First gear on the motor that turns a robot vacuum's brush roller. Distances are from the motor's face.

- Motor shaft: 2.3 mm, knurled, ends at 6 mm. The motor's round boss ends at 2 mm.
- It drives an acetal gear of 32 teeth, module 0.6, 20 degrees, profile shift -0.3, whose teeth lie from 2.4 to 5.4 mm. The axes are 13.2 mm apart.
- Reduction in this stage: 8 to 3.
- Speed about 8,200 rpm. Torque 7 mN m in use and 42 mN m when the roller jams, until the controller cuts the motor.
- It runs in a closed, greased case and should be quiet.
- 50,000 are needed a year.

A reduction of 8 to 3 against 32 teeth means 12 teeth. The axes are 0.6 x (12 + 32) / 2 = 13.2 mm apart, so the two profile shifts must cancel out and mine is +0.3. That also suits so small a gear: without it, the roots of 12 teeth would be undercut.

A jam puts 42 / 3.6 = 11.7 N on a tooth. Over the 3 mm that mesh, that's 11.7 / (3 x 0.6 x 0.3) = 22 MPa, which nylon bears. PA6 also runs quietly against acetal, better than acetal on itself.

The gear is 3.4 mm long. Pressed on to 0.2 mm from the motor's boss, it overlaps its partner by 0.2 mm at each end. The bore is 2.26, so the knurled shaft bites, with a small lead-in on the motor's side. It's injection moulded with teeth and bore in one half of the mould, which keeps them concentric.

CAD program (FreeCAD, mm):

```python
"""Roller pinion. z = 0 is its end on the motor's side, 2.2 mm from the motor's face; z runs away from the motor."""

import math
import FreeCAD as App
import Part
from FreeCAD import Vector

PRESS = 0.04  # the core of a knurled pin or shaft is this much larger than its moulded hole


def polar(r, angle):
    return Vector(r * math.cos(math.radians(angle)), r * math.sin(math.radians(angle)), 0)


FINE = 0.6
SHIFT = 0.3
BACKLASH = 0.12
PINION = 12
LEVEL = 3.4
ROLLER_MOTOR = (27.7, 37.8, 10, 2, 8, 2.5, 2.3, 6)


def gear_outline(teeth, module, shift):
    """Involute teeth of 20 degrees; one tooth points along +x."""
    pressure = math.radians(20)
    pitch = module * teeth / 2
    base, tip, root = pitch * math.cos(pressure), pitch + module * (1 + shift), pitch - module * (1.25 - shift)
    thick = module * (math.pi / 2 + 2 * shift * math.tan(pressure)) - BACKLASH / 2

    def half(r):
        at = math.acos(min(base / r, 1))
        return math.degrees(thick / (2 * pitch) + math.tan(pressure) - pressure - math.tan(at) + at)

    radii = (root, (max(root, base) + tip) / 2, tip)
    step, edges = 360 / teeth, []
    for k in range(teeth):
        rising, falling = ([polar(r, k * step + way * half(r)) for r in radii] for way in (-1, 1))
        edges += [Part.Arc(*rising).toShape(),
                  Part.LineSegment(rising[2], falling[2]).toShape(),
                  Part.Arc(*falling[::-1]).toShape(),
                  Part.LineSegment(falling[0], polar(root, (k + 1) * step - half(root))).toShape()]
    return Part.Face(Part.Wire(edges))


def make_bore(d, depth, lead):
    """A plain hole from its mouth to its end, with a lead-in."""
    entry = Part.makeCone(d / 2 + lead, d / 2, lead)
    return entry.fuse(Part.makeCylinder(d / 2, depth - lead, Vector(0, 0, lead)))


def pinion(bore):
    gear = gear_outline(PINION, FINE, SHIFT).extrude(Vector(0, 0, LEVEL))
    return gear.cut(make_bore(bore - PRESS, LEVEL, 0.2))


result = pinion(ROLLER_MOTOR[6])
Part.show(result)
```
